At each end of a busway plug, one of these seats the box on the busway housing and gives two sliding clamps their track. Measured from the housing's centre line and the back of the box, the flange edges must come to rest 15.5 mm behind the box, with the flanges' outer faces at ±56 mm. The clamps' M6 screws run 11 mm beyond the box end and travel from 77 to 112 mm on both sides of the centre line. Each clamp grips with about 1,200 N and is narrowed to 8.5 mm either side of its screw. An alignment pin with an M6 stud stands on the screws' line at 31 mm. The part may reach 25 mm beyond the box end, and 4,000 are needed a year.

An angle does both jobs: one flange lies against the box and carries the clamps, and the other stands on edge towards the busway. It is laser-cut from 2.5 mm S355 and bent once, so all the locating edges come from one cut.

The upright flange is 12.5 mm high along most of its 284 mm, which stiffens the track. At each busway flange it deepens to a seat at 15.5 mm, between two tabs that reach 19.5 mm. Further out, a leg runs to 33 mm, and its toe stands at 56.5 mm, 0.5 mm off the housing. The two legs thus straddle the housing and centre the plug.

The upright starts 9 mm from the screws' line, so a clamp's waist passes the leg with 0.5 mm to spare. Slots of 41 x 6.4 mm give the screws their 35 mm of travel. Apart from the pin's hole both halves are alike, so one part serves either end of the box.

The model, in FreeCAD:

```python
"""Guide. The flange edges of the busway sit between tabs; the legs straddle its housing.

x = 0 is the upright's outer face, 22.5 mm beyond the box end; y = 0 is the housing's centre line.
z = 0 is the back of the box, and the busway lies towards -z. GUIDE_X and CLAMP_X count from the middle of the box.
"""

import FreeCAD as App
import Part
from FreeCAD import Vector
from math import sqrt

PLATE = 2.5
PLATE_R = 2
M6_HOLE = 6.4
BUSWAY_W = 112
GUIDE_X, GUIDE_L = 265, 284
CLAMP_X, CLAMP_IN, CLAMP_TRAVEL = 253.5, 77, 35
GUIDE_W, GUIDE_WEB, GUIDE_SEAT, GUIDE_LEG = 44, 12.5, 15.5, 33
LEG_Z, INNER_TAB_Z, SEAT_Z = (64.5, 75), (38.5, 61.5), (44, 58.5)
INNER_TAB, OUTER_TAB = 19.5, 24.5  # depths at which the seat's tabs end and the leg's toe begins
PIN_Z = 31


def window(ys, zs):
    """A rectangle from edge to edge, as thick as the plate."""
    return Part.makeBox(PLATE, ys[1] - ys[0], zs[1] - zs[0], Vector(-PLATE, ys[0], zs[0]))


def slot(x, y, length, width):
    """A slot along Y through the plate."""
    r = width / 2
    h = length / 2 - r
    a, b = Vector(x + r, y - h, 0), Vector(x + r, y + h, 0)
    c, d = Vector(x - r, y + h, 0), Vector(x - r, y - h, 0)
    wire = Part.Wire([
        Part.makeLine(a, b),
        Part.Arc(b, Vector(x, y + h + r, 0), c).toShape(),
        Part.makeLine(c, d),
        Part.Arc(d, Vector(x, y - h - r, 0), a).toShape(),
    ])
    return Part.Face(wire).extrude(Vector(0, 0, -PLATE))


# Plate and web, bent from one strip
y0 = -GUIDE_L / 2
outer_r = PLATE_R + PLATE
outer_mid = -outer_r + outer_r / sqrt(2)
inner_mid = -outer_r + PLATE_R / sqrt(2)
p1 = Vector(-GUIDE_W, y0, 0)
p2 = Vector(-outer_r, y0, 0)
p3 = Vector(0, y0, -outer_r)
p4 = Vector(0, y0, -GUIDE_WEB)
p5 = Vector(-PLATE, y0, -GUIDE_WEB)
p6 = Vector(-PLATE, y0, -outer_r)
p7 = Vector(-outer_r, y0, -PLATE)
p8 = Vector(-GUIDE_W, y0, -PLATE)
section = Part.Wire([
    Part.makeLine(p1, p2),
    Part.Arc(p2, Vector(outer_mid, y0, outer_mid), p3).toShape(),
    Part.makeLine(p3, p4),
    Part.makeLine(p4, p5),
    Part.makeLine(p5, p6),
    Part.Arc(p6, Vector(inner_mid, y0, inner_mid), p7).toShape(),
    Part.makeLine(p7, p8),
    Part.makeLine(p8, p1),
])
guide = Part.Face(section).extrude(Vector(0, GUIDE_L, 0))

# Legs with their toes, and the seats' tabs, below the web
leg = window(LEG_Z, (-GUIDE_LEG, -GUIDE_WEB))
outer_tab = window((BUSWAY_W / 2 + 0.5, LEG_Z[0]), (-GUIDE_LEG, -OUTER_TAB))
inner_tab = window(INNER_TAB_Z, (-INNER_TAB, -GUIDE_WEB))
inner_tab = inner_tab.cut(window(SEAT_Z, (-INNER_TAB, -GUIDE_SEAT)))
tabs = [leg, outer_tab, inner_tab]
tabs += [tab.mirror(Vector(0, 0, 0), Vector(0, 1, 0)) for tab in tabs]
guide = guide.multiFuse(tabs).removeSplitter()

# Clamp slots and pin hole
hole_x = CLAMP_X - GUIDE_X
slot_y = CLAMP_IN + CLAMP_TRAVEL / 2
for y in (-slot_y, slot_y):
    guide = guide.cut(slot(hole_x, y, CLAMP_TRAVEL + 6, M6_HOLE))
guide = guide.cut(Part.makeCylinder(M6_HOLE / 2, PLATE, Vector(hole_x, PIN_Z, -PLATE)))

result = guide
Part.show(result)
```
